We need the tread for the wheels of a driverless floor scrubber: one driven and steered wheel in front, two free ones behind, all alike. That makes 450 a year.

Datum is the wheel's centre. The steel rim is a plain cylinder, 268 mm in diameter and 100 mm wide. The axle must run 150 mm above the floor. On the front wheel a fork plate stands 66 mm to one side of the wheel's middle, and the underside of the fork's top is 178 mm above the axle.

The front wheel carries 3.8 kN and drives with up to 240 N m. It also turns about its upright axis while standing still, and the steering should not have to fight a wide, sharp-edged contact. Speed is 1.3 m/s. Floors are wet with detergent.

Rim and axle height leave 16 mm for the tread. Natural rubber is pressed and vulcanised straight onto the blasted, primed rim in a two-part mould, so nothing can creep round or work loose. The bond hardly notices the drive: 240 N m at 134 mm radius is 1,790 N over 84,000 mm², or 0.02 MPa.

The tread is a plain ring, 300 mm outside and as wide as the rim. Both outer corners are rounded by 8 mm, which leaves 84 mm flat. At a friction of 0.8, turning the standing wheel then takes about 3,830 × 0.8 × 21 mm = 64 N m, against 77 N m for a square tread. The round corners also have no sharp lip to tear. The side stays 16 mm clear of the fork plate.

The model, in CadQuery:

```python
"""Tyre."""

import cadquery as cq

WHEEL_R = 150
WHEEL_W = 100
RIM_D = 268


def make_tyre():
    """Vulcanised onto its rim."""
    return (
        cq.Workplane("XY")
        .circle(WHEEL_R)
        .circle(RIM_D / 2)
        .extrude(WHEEL_W / 2, both=True)
        .edges(cq.selectors.RadiusNthSelector(-1))
        .fillet(8)
    )


result = make_tyre()
```
